Job: close the gap between floor and hopper behind the robot's sweeping roller, so that grit goes up and in and doesn't stay behind.

The lip sits on a steel ramp. The ramp's face begins 8 mm above the floor and rises 13 mm along a 58° slope to the back, between end plates 358 mm apart. The roller's nominal circle passes 1.8 mm from that face; its bristles are 1.5 mm longer and bend on the floor, and their tips may brush the lip. The hopper's opening has its sill 24 mm above the floor, and its front face is 9.6 mm behind the ramp's lower edge, measured level. The hopper slides out sideways past the lip.

The whole deck rides over carpet, door strips and cables, so whatever reaches down must give way and come back. 4,000 a year, and dealers will stock it as a wear part.

Anything rigid this close to the floor would catch on the first door strip. A strip of EPDM bends and returns, and resists wear by grit well enough for a part that is replaced now and then.

It is a plain rectangle with 2 mm corners, cut from 1.5 mm sheet with a steel-rule die. That thickness leaves 0.3 mm to the roller's nominal circle. The bristles are 1.5 mm longer and so reach up to 1.2 mm past the lip's face. Their tips sweep it from 2.4 mm below the ramp's lower edge to 15.1 mm above, along the slope. They pass the lip's foot 2.5 mm clear, so a little fine grit can gather there, and the lip pushes it along.

Down the slope there are 8 / sin 58° = 9.4 mm from the ramp's edge to the floor; the lip hangs down 9.2. At the top it runs 4.5 mm past the ramp, up to just below the sill and almost against the hopper's face. The hopper can still slide past, because this end is free rubber.

At 356 mm long it clears each end plate by 1 mm. The 13 mm in the middle is the glued seat.

CAD program (build123d, mm):

```python
"""Dust lip, drawn flat: y runs up the ramp's slope from its lower edge, z from the ramp's face toward the roller."""

from math import radians, sin, tan
from build123d import *

LIP = (-9.2, 17.5)
LIP_T = 1.5
DECK_HALF = 179


def figure(*points):
    """A flat face through points (u, v); a third number rounds that corner."""
    spots, rounds = [Vector(*p[:2]) for p in points], []
    for k, (point, here) in enumerate(zip(points, spots)):
        if len(point) == 2 or not point[2]:
            rounds.append([here])
            continue
        back, on = (spots[k - 1] - here).normalized(), (spots[(k + 1) % len(spots)] - here).normalized()
        half, r = radians(back.get_angle(on)) / 2, point[2]
        rounds.append([here + back * (r / tan(half)), here + (back + on).normalized() * (r / sin(half) - r), here + on * (r / tan(half))])
    edges = []
    for this, following in zip(rounds, rounds[1:] + rounds[:1]):
        if len(this) == 3:
            edges.append(Edge.make_three_point_arc(*this))
        if (this[-1] - following[0]).length > 1e-5:
            edges.append(Edge.make_line(this[-1], following[0]))
    return Face(Wire(edges))


def slab(u0, u1, v0, v1, r=0, inset=0):
    u0, u1, v0, v1, r = u0 + inset, u1 - inset, v0 + inset, v1 - inset, max(r - inset, 0.3) if r else 0
    return figure((u0, v0, r), (u1, v0, r), (u1, v1, r), (u0, v1, r))


def along_z(face, z0, z1):
    return Solid.extrude(Plane.XY.offset(z0) * face, (0, 0, z1 - z0))


with BuildPart() as lip:  # it leads what the roller throws from the floor up to the hopper's mouth
    add(along_z(slab(1 - DECK_HALF, DECK_HALF - 1, *LIP, 2), 0, LIP_T))

result = lip.part
```
